This plate is the work surface of a small router table and carries everything else. Datum: cutter axis, top face; x right, y rearward, mm.

- Bench rebate 240 × 200 × 6 deep, open left and right, round a 150 × 140 opening; 5 mm screws.
- Cutters to 25; 100 N down, 0.1 sag at most; no heads proud.
- Four lift posts, Ø9.94, at (±35, ±31), ends 4 below top; M5 screws in all but the rear right.
- Lift screw at (0, 41): head Ø11.94, top 3.5 down, 0.5 float, 5 mm key from above.
- Optional router base: M5 at (±27.5, ±22).
- Fence bolts at x ±107: 5.4 square necks, heads Ø13 × 3, travelling y 11 to 84.5; fence distance readable in mm.
- Sliding bar at y −62.5: 60° dovetail, flanks 11.35 apart at floor level, 3.35 high under the work, entering from either end.
- Dry workshop; 1,500 a year.

The rebate sets the outline and 6 mm thickness; the sag limit sets the material. In 6061 aluminium a strip across the opening sags 0.04 mm under 100 N. It is milled from plate and anodised. The plate is 199.5 mm wide, which leaves 0.25 mm at the front and rear walls; at the rebate's full 200 mm it would have no play to drop in.

The cutter hole is 32 mm, inside a 40 mm step for an insert ring. Countersinks of 10.8 mm put M5 heads below the surface.

Underneath, 10 mm seats 2 mm deep locate the posts. A 12.2 mm pocket steadies the lift screw's head, and the 8 mm key hole above is too small for the head to pass.

The fence slots are 6 mm wide, so the square necks cannot turn. The bolts pass over the bench's ledge, so their heads run in channels 14 mm wide and 3.5 mm deep, whose ends stop the travel.

The dovetail groove is 11.5 mm across its foot and 3.5 mm deep. That gives the bar 0.15 mm of side play and leaves a 2.5 mm floor. It runs out at both ends for the cutter and the bar. Two engraved scales read 0 to 60 mm.

The part in FreeCAD (millimetres):

```python
"""Table."""

from math import radians, tan
import FreeCAD as App
import Part
from FreeCAD import Vector

EDGE = 0.4  # edge break
CLEAR = {4: 4.5, 5: 5.5, 6: 6.6}


def corners(x, y):
    return [(-x, -y), (x, -y), (-x, y), (x, y)]


TABLE_L, TABLE_W, TABLE_T, TABLE_R = 240, 199.5, 6, 6  # the width has 0.5 play in the bench's 200 rebate
BIT_D, STEP_D, STEP_DEPTH = 32, 40, 3
NOTCH_D, NOTCH_Y = 10, 21
KEY_D, SCREW_Y = 8, 41  # key hole over the lift screw; while the fence covers it, the screw is turned by a thumb wheel on it, below the table
PILOT_D = 12.2
PILOT_DEPTH = 3
SINK_D = 10.8
POST_X, POST_Y = 35, 31
POSTS = corners(POST_X, POST_Y)
BASE_HOLES = corners(27.5, 22)  # take a trim router's own base instead of the lift
BENCH_HOLES = corners(87, 77)
SLOT_X, SLOT_W, SLOT_FRONT, SLOT_BACK = 107, 6, -11, 90  # rear end
CHANNEL_W, CHANNEL_DEPTH, CHANNEL_FRONT, CHANNEL_BACK = 14, 3.5, 4.5, 91
GROOVE_Y, GROOVE_W, GROOVE_FOOT, GROOVE_DEPTH, GROOVE_EDGE, DOVETAIL = -62.5, 8, 11.5, 3.5, 0.2, 60
SCALE_X, SCALE_L, TICKS, TICK_GAP, TICK_W, TICK_DEPTH = 57, 60, (4.5, 3, 2), 0.5, 0.35, 0.15
POST_D, POST_SEAT = 10, 2  # each lift post stands in a bored seat in the table's underside
POST_THREAD = 5

UP, DOWN = Vector(0, 0, 1), Vector(0, 0, -1)


def ticks(last, lengths):
    """Each length of tick with its places on a scale: the tens, the fives and the rest."""
    return zip(lengths, (range(0, last + 1, 10), range(5, last, 10), [n for n in range(last) if n % 5]))


def mirrored(half):
    """A whole section from the points of its right half."""
    return half + [(-y, z) for y, z in reversed(half) if y]


def level_edges(shape, z):
    """The edges that lie flat at a height."""
    return [e for e in shape.Edges if all(abs(v.Z - z) < 1e-4 for v in e.Vertexes)]


def step():
    """The seat of an insert ring, with a notch to lift the ring out."""
    # Each cylinder is turned to have its seam inside the other.
    seat = Part.makeCylinder(STEP_D / 2, STEP_DEPTH, Vector(0, 0, -STEP_DEPTH))
    seat = seat.rotated(Vector(0, 0, 0), UP, 90)
    notch = Part.makeCylinder(NOTCH_D / 2, STEP_DEPTH, Vector(0, NOTCH_Y, -STEP_DEPTH))
    notch = notch.rotated(Vector(0, NOTCH_Y, 0), UP, -90)
    return seat.fuse(notch).removeSplitter()


def round_slot(start, end, width, height):
    """An upright slot between the centres of its two round ends."""
    along = (end - start).normalize() * (width / 2)
    side = UP.cross(along)
    outline = [
        Part.LineSegment(start - side, end - side),
        Part.Arc(end - side, end + along, end + side),
        Part.LineSegment(end + side, start + side),
        Part.Arc(start + side, start - along, start - side),
    ]
    return Part.Face(Part.Wire([g.toShape() for g in outline])).extrude(UP * height)


def slots(width, front, back, depth):
    """A slot along each side of the table, cut from the underside."""
    return [
        round_slot(Vector(x, front + width / 2, -TABLE_T), Vector(x, back - width / 2, -TABLE_T), width, depth)
        for x in (-SLOT_X, SLOT_X)
    ]


def csk_hole(x, y, z, diameter, sink):
    """A through hole with a 90 degree countersink, down from a height."""
    top = Vector(x, y, z)
    hole = Part.makeCylinder(diameter / 2, TABLE_T, top, DOWN)
    return hole.fuse(Part.makeCone(sink / 2, 0, sink / 2, top, DOWN))


table = Part.makeBox(TABLE_L, TABLE_W, TABLE_T, Vector(-TABLE_L / 2, -TABLE_W / 2, -TABLE_T))
table = table.makeFillet(TABLE_R, [e for e in table.Edges if e.BoundBox.ZLength > TABLE_T / 2])
table = table.makeChamfer(EDGE, level_edges(table, -TABLE_T))
table = table.cut(step()).cut(slots(SLOT_W, SLOT_FRONT, SLOT_BACK, TABLE_T))
table = table.makeChamfer(EDGE, level_edges(table, 0))

holes = [
    csk_hole(0, 0, -STEP_DEPTH, BIT_D, BIT_D + 2 * EDGE),
    csk_hole(0, SCREW_Y, 0, KEY_D, KEY_D + 2 * EDGE),
]
holes += [csk_hole(x, y, 0, CLEAR[POST_THREAD], SINK_D) for x, y in POSTS + BASE_HOLES + BENCH_HOLES]
table = table.cut(holes)

knee = (GROOVE_FOOT - GROOVE_W) / 2 * tan(radians(DOVETAIL))
section = mirrored([(GROOVE_FOOT / 2, 0), (GROOVE_W / 2, knee), (GROOVE_W / 2, GROOVE_DEPTH - GROOVE_EDGE),
                    (GROOVE_W / 2 + GROOVE_EDGE, GROOVE_DEPTH)])
points = [Vector(-TABLE_L / 2, GROOVE_Y + y, z - GROOVE_DEPTH) for y, z in section]
groove = Part.Face(Part.makePolygon(points + points[:1])).extrude(Vector(TABLE_L, 0, 0))
table = table.cut(groove).cut(slots(CHANNEL_W, CHANNEL_FRONT, CHANNEL_BACK, CHANNEL_DEPTH))

seats = [Part.makeCylinder(POST_D / 2, POST_SEAT, Vector(x, y, -TABLE_T)) for x, y in POSTS]
pilot = Part.makeCylinder(PILOT_D / 2, PILOT_DEPTH, Vector(0, SCREW_Y, -TABLE_T))
table = table.cut(seats).cut(pilot)


def mark(x1, y1, x2, y2):
    """A V-shaped mark from one point to another."""
    line = round_slot(Vector(x1, y1, -TICK_DEPTH), Vector(x2, y2, -TICK_DEPTH), TICK_W, 2 * TICK_DEPTH)
    return line.makeChamfer(TICK_DEPTH, level_edges(line, -TICK_DEPTH))


# Two scales give, in millimetres, the fence's distance from the bit's axis.
scales = []
for length, marks in ticks(SCALE_L, TICKS):
    outer = SCALE_X - TICK_GAP
    scales += [mark(side * (outer - length), y, side * outer, y) for side in (-1, 1) for y in marks]
scales += [mark(x, 0, x, SCALE_L) for x in (-SCALE_X, SCALE_X)]

result = table.cut(scales)
Part.show(result)
```
